A servo's pinion drives this gear, which sits on the end of a worm shaft. The front face of the shaft's ball bearing is the datum; distances run outwards.

- Pinion: 44 teeth, module 1.5, 20 degrees, axis 74.25 mm away, toothed from 39 to 59.
- Speed ratio 55:44, down.
- Shaft 20 mm, with a 6 mm key from 22 to 47 standing 2.5 mm proud. A locknut bears at 53 and must hold gear and bearing together.
- Bearing inner ring 28.6 mm outside; nothing may touch the outer ring.
- Up to 36 the gear lies in a 47 mm bore; beyond that the room has a radius of 45.
- In service the shaft is shifted outwards by up to 5 mm.
- Torque 7.5 N m, in an oil bath, running both ways.
- 300 a year.

The ratio and centre distance fix 55 teeth of module 1.5. The tip radius of 42.75 leaves 2.25 mm to the wall. At 41.25 mm pitch radius 7.5 N m is only 180 N, so wear decides, not strength: 42CrMo4, hobbed and then nitrided, which distorts little.

The toothed rim is 14 mm wide, from 39 to 53. After a shift of 5 mm it ends at 58, still within the pinion's teeth.

A 34 mm boss runs back to the bearing, so the locknut clamps gear and bearing as one stack without a loose sleeve. Its end has a 3 mm chamfer that narrows the contact to 28 mm, on the inner ring only. In the 47 mm bore it has 6.5 mm of room all round.

The bore goes right through, so the keyway can be broached; 4.2 mm of boss remains above it.

The part in CadQuery (millimetres):

```python
"""Drive gear. z runs outwards along the shaft; the bearing's front face, the datum, is at z = 86."""

from math import acos, cos, pi, radians, sin, tan
import cadquery as cq

BACKLASH = 0.04
JOURNAL_R = 10
SEAT_W = 14
FLOAT_Y = 72
GEAR_M, GEAR_Z, GEAR_Y, GEAR_W, BOSS_R = 1.5, 55, 125, 14, 17
GEAR_END = GEAR_Y + GEAR_W
KEY = 6
KEY_HUB = 2.8


def teeth(module, count, z):
    """The outline of an involute wheel with a tooth on +x."""
    pitch_r, angle = module * count / 2, radians(20)
    root, tip, involute = pitch_r - 1.25 * module, pitch_r + module, lambda a: tan(a) - a
    half = pi / 2 / count - BACKLASH / 2 / pitch_r + involute(angle)
    flank = [(r, half - involute(acos(pitch_r * cos(angle) / r))) for r in (root + (tip - root) * k / 4 for k in range(5))]

    def at(r, a):
        return r * cos(a), r * sin(a)

    outline = cq.Workplane("XY", origin=(0, 0, z)).moveTo(*at(root, -flank[0][1]))
    for k in range(count):
        turn = 2 * pi * k / count
        rise = [at(r, turn - a) for r, a in flank]
        fall = [at(r, turn + a) for r, a in flank[::-1]]
        outline = (
            outline.spline(rise[1:], includeCurrent=True)
            .threePointArc(at(tip, turn), fall[0])
            .spline(fall[1:], includeCurrent=True)
            .threePointArc(at(root, turn + pi / count), at(root, turn + 2 * pi / count - flank[0][1]))
        )
    return outline.close()


boss_start = FLOAT_Y + SEAT_W
boss = (
    cq.Workplane("XY", origin=(0, 0, boss_start))
    .circle(BOSS_R)
    .extrude(GEAR_Y - boss_start)
    .faces("<Z")
    .edges()
    .chamfer(3)
)
keyway = cq.Workplane("XY").box(JOURNAL_R + KEY_HUB, KEY, GEAR_END, centered=(False, True, False))

result = (
    teeth(GEAR_M, GEAR_Z, GEAR_Y)
    .extrude(GEAR_W)
    .union(boss)
    .faces("<Z")
    .workplane(origin=(0, 0, 0))
    .hole(2 * JOURNAL_R)
    .edges("%CIRCLE")
    .edges(cq.selectors.RadiusNthSelector(0))
    .chamfer(0.5)
    .cut(keyway)
)
```
